The wires of the press's clutch valve and ladder switch meet in a flat terminal box on the outside of a 6 mm steel side cover. You have the upper half of the box's side wall; the lower half is a separate part and meets yours at mid-height.

Work from the box's middle, on the cover's outer face. The lid is 420 mm square with 10 mm corner radii. Its inner face comes to rest 32 mm off the cover, and a sponge strip 10 mm wide and 3 mm thick is glued round its edge.

An M20 conduit gland, 28 mm across flats, enters from above, 170 mm forward of the middle and 15 mm off the cover. It is held by a lock nut inside.

Expect oil mist, dust and steady vibration, but no load beyond a tug on the conduit. We make 24 presses a year, with one box each.

Half of a square frame is a U, and a press brake can fold that from one strip with two bends. I use 4 mm S235, laser cut, which can be welded to the steel cover and to the lower half without screws.

The U is 420 mm wide and 210 mm high outside, so its edge follows the lid's. The bends are 6 mm inside and 10 mm outside, like the lid's corners.

The wall stands 30 mm off the cover. With the lid at 32 mm, its edge presses the 3 mm strip down to 2 mm and seals. The same 30 mm just takes the gland's 28 mm flats. The 4 mm edge lies wholly on the 10 mm strip.

The gland's hole is 20.5 mm, a clearance for M20, because the lock nut does the holding. Its edge is about 30 mm from the outside of the nearer leg, far enough from the bend to be cut in the flat sheet and stay round.

The part in build123d (millimetres):

```python
"""Upper junction wall."""

from typing import NamedTuple
from build123d import *

GLAND_M20, GLAND_M32, GLAND_M40 = (20, 1.5), (32, 1.5), (40, 1.5)  # EN 60423
HALF_WIDTH = 1050
COVER_T = 3
SIDE_COVER_T = 6
SIDE_FACE = -HALF_WIDTH - SIDE_COVER_T
PANEL_AT = (1200, -560, 1550)
PANEL_T = 2
JUNCTION_AT, JUNCTION = (960, 2855), (420, 35, 420)
JUNCTION_WALL = (4, 30)
JUNCTION_R = 10
JUNCTION_X, JUNCTION_ENTRY_Y, JUNCTION_LID_ENTRY = SIDE_FACE - JUNCTION_WALL[1] / 2, {1: 790, -1: 950}, (1000, 2690)  # glands above, below and in the lid
JUNCTION_LOOM_AT = (800, 2860)
PANEL_LOOM_AT = (1110, 1450)
PANEL_LEAD_AT = (1110, 1880)
CABINET_Y, CABINET_Z, CABINET, CABINET_T, CABINET_END_T = 900, 1450, (1000, 330, 1400), 2, 3
CABINET_BOTTOM, CABINET_TOP = CABINET_Z - CABINET[2] / 2, CABINET_Z + CABINET[2] / 2
CHASSIS_T = 3
CHASSIS_OFF = 20
POWER_X = -370
RAIL_GEAR = {  # width, depth and height; the terminals of each of its two rows, and their pitch
    "Mains terminals": ((64, 62, 60), 4, 16),
    "Distribution block": ((80, 62, 80), 3, 25),
    "Contactor": ((55, 135, 114), 3, 17),
    "Motor terminals": ((73, 50, 48), 14, 5.2),
    "Circuit breaker": ((53.4, 75, 85), 3, 17.8),
    "Power supply": ((65, 120, 125), 4, 7.5),
    "Load protector": ((36, 95, 90), 5, 6),
    "Motor starter": ((45, 95, 90), 8, 5),
    "Safety relay": ((45, 120, 99), 8, 5),
    "Press controller": ((100, 120, 99), 18, 5),
    "Controller": ((110, 80, 100), 20, 5),
    "Signal module": ((70, 80, 100), 12, 5),
    "Potential block": ((48, 40, 45), 13, 3.5),
    "Terminal row": ((343, 40, 45), 98, 3.5),
    "End stop": ((6, 40, 45), 0, 0),
}
ENTRY_LEVEL = 40
FRAME_STUD_AT = (620, 520)
DRIVE_WAY_X = -55
MOTOR_CABLE_Y, SETTER_CABLE_Y, PUMP_CABLE_Y, CABINET_GLAND_X = 780, 850, 890, 1250
LOOM_GLAND_X = 1200
LOOM_GLAND_YS = range(960, 1241, 70)
CUT = Mode.SUBTRACT
WAY = {"+x": (1, 0, 0), "-x": (-1, 0, 0), "+y": (0, 1, 0), "-y": (0, -1, 0), "+z": (0, 0, 1), "-z": (0, 0, -1)}


def grid(us, vs):
    return [(u, v) for u in us for v in vs]


def across(axis, station):
    return {"x": Plane.YZ.offset(station), "y": Plane.XZ.offset(-station), "z": Plane.XY.offset(station)}[axis]


def facing(way, station, places):
    """Locations on a face, each with its z axis pointing that way."""
    return [Plane(across(way[1], station).from_local_coords(p), x_dir=(0, 1, 0) if way[1] == "x" else (1, 0, 0), z_dir=WAY[way]).location for p in places]


def outline(corners):
    """A closed sketch through corners (u, v) or (u, v, radius)."""
    with BuildSketch() as sketch:
        Polygon(*[c[:2] for c in corners], align=None)
        for corner in corners:
            if len(corner) > 2 and corner[2]:
                fillet(sketch.vertices().sort_by_distance((*corner[:2], 0))[0], corner[2])
    return sketch.sketch


def folded(line, thickness, radius=None):
    """The section of bent sheet: one face follows the line, and the metal lies to its left."""
    radius = radius or thickness
    points = [Vector(p) for p in line]
    runs = [(b - a).normalized() for a, b in zip(points, points[1:])]
    face, back = [], []
    for point, before, after in zip(points, [runs[0], *runs], [*runs, runs[-1]]):
        inner = point + Vector(0, 0, 1).cross(before + after) * (thickness / (1 + before.dot(after)))
        turn = before.cross(after).Z
        radii = (0, 0) if abs(turn) < 1e-6 else (radius + thickness, radius) if turn > 0 else (radius, radius + thickness)
        face.append((point.X, point.Y, radii[0]))
        back.append((inner.X, inner.Y, radii[1]))
    return outline(face + back[::-1])


def prism(axis, span, sketch, mode=Mode.ADD):
    extrude(across(axis, min(span)) * sketch, amount=abs(span[1] - span[0]), dir=WAY["+" + axis], mode=mode)


def boss(axis, span, diameter, places=((0, 0),), mode=Mode.ADD):
    with Locations(*facing("+" + axis, sum(span) / 2, places)):
        Cylinder(diameter / 2, abs(span[1] - span[0]), mode=mode)


def bore(axis, span, diameter, places=((0, 0),)):
    boss(axis, span, diameter, places, CUT)


HERE = Location()


def on_left(place, x=SIDE_FACE):
    return Pos(x, *place) * Rot(0, 0, -90)


def on_right(place, x=HALF_WIDTH):
    return Pos(x, *place) * Rot(0, 0, 90)


def within(seats, places):
    return [seat * place for seat in (seats if isinstance(seats, list) else [seats]) for place in places]


CABINET_SEAT = on_right((CABINET_Y, CABINET_Z))
CHASSIS_SEAT = CABINET_SEAT * Pos(0, -CABINET_T - CHASSIS_OFF - CHASSIS_T, 0)
CHASSIS_X = CHASSIS_SEAT.position.X
JUNCTION_SEAT = on_left(JUNCTION_AT)


def aimed(places, way):
    """The same places, turned about their z axes until x points that way."""
    return [Plane(place.position, x_dir=WAY[way], z_dir=place.z_axis.direction).location for place in places]


class Entry(NamedTuple):
    """Glands that a lock nut holds in a sheet."""
    gland: str
    thread: tuple
    wall: str
    thickness: float
    places: list


def floor_entry(gland, size, x, ys):
    return Entry(gland, size, "Cabinet floor", CABINET_END_T, facing("-z", CABINET_BOTTOM, grid([x], ys)))


def roof_entry(gland, size, along, height):
    return Entry(gland, size, "Cabinet roof", CABINET_END_T, facing("+z", CABINET_TOP, [(CHASSIS_X + height, CABINET_Y + along)]))


def junction_entry(way, side):
    place = facing(way, JUNCTION_AT[1] + side * JUNCTION[2] / 2, [(JUNCTION_X, JUNCTION_ENTRY_Y[side])])
    return Entry("Junction gland", GLAND_M20, "Junction wall", JUNCTION_WALL[0], aimed(place, "+y"))


def entry_level(name):
    return min(ENTRY_LEVEL, RAIL_GEAR[name][0][1] / 2)


ENTRIES = [
    floor_entry("Motor cable gland", GLAND_M40, CABINET_GLAND_X, [MOTOR_CABLE_Y]),
    floor_entry("Setter cable gland", GLAND_M20, CABINET_GLAND_X, [SETTER_CABLE_Y]),
    floor_entry("Lead gland", GLAND_M20, CABINET_GLAND_X, [PUMP_CABLE_Y, FRAME_STUD_AT[0]]),
    floor_entry("Loom gland", GLAND_M32, LOOM_GLAND_X, LOOM_GLAND_YS),
    roof_entry("Motor cable gland", GLAND_M40, POWER_X, entry_level("Mains terminals")),
    roof_entry("Control cable gland", GLAND_M20, DRIVE_WAY_X, ENTRY_LEVEL),
    Entry("Loom gland", GLAND_M32, "Panel box", PANEL_T, facing("+y", PANEL_AT[1], [PANEL_LOOM_AT])),
    Entry("Sensor gland", GLAND_M20, "Panel box", PANEL_T, facing("+y", PANEL_AT[1], [PANEL_LEAD_AT])),
    Entry("Loom gland", GLAND_M32, "Side cover", SIDE_COVER_T, facing("+x", -HALF_WIDTH, [JUNCTION_LOOM_AT])),
    junction_entry("+z", 1),
    junction_entry("-z", -1),
    Entry("Junction gland", GLAND_M20, "Junction lid", COVER_T, facing("-x", SIDE_FACE - JUNCTION[1], [JUNCTION_LID_ENTRY])),
]


def gland_holes(wall, seat=HERE):
    for entry in (entry for entry in ENTRIES if entry.wall == wall):
        with Locations(*within(seat.inverse(), entry.places)):
            bore("z", (-entry.thickness, 0), entry.thread[0] + 0.5)


side = 1

(thickness, height), half = JUNCTION_WALL, side * JUNCTION[0] / 2
with BuildPart() as wall:
    prism("y", (-height, 0), folded([(half, 0), (half, half), (-half, half), (-half, 0)], thickness, JUNCTION_R - thickness))
    gland_holes("Junction wall", JUNCTION_SEAT)

result = wall.part
```
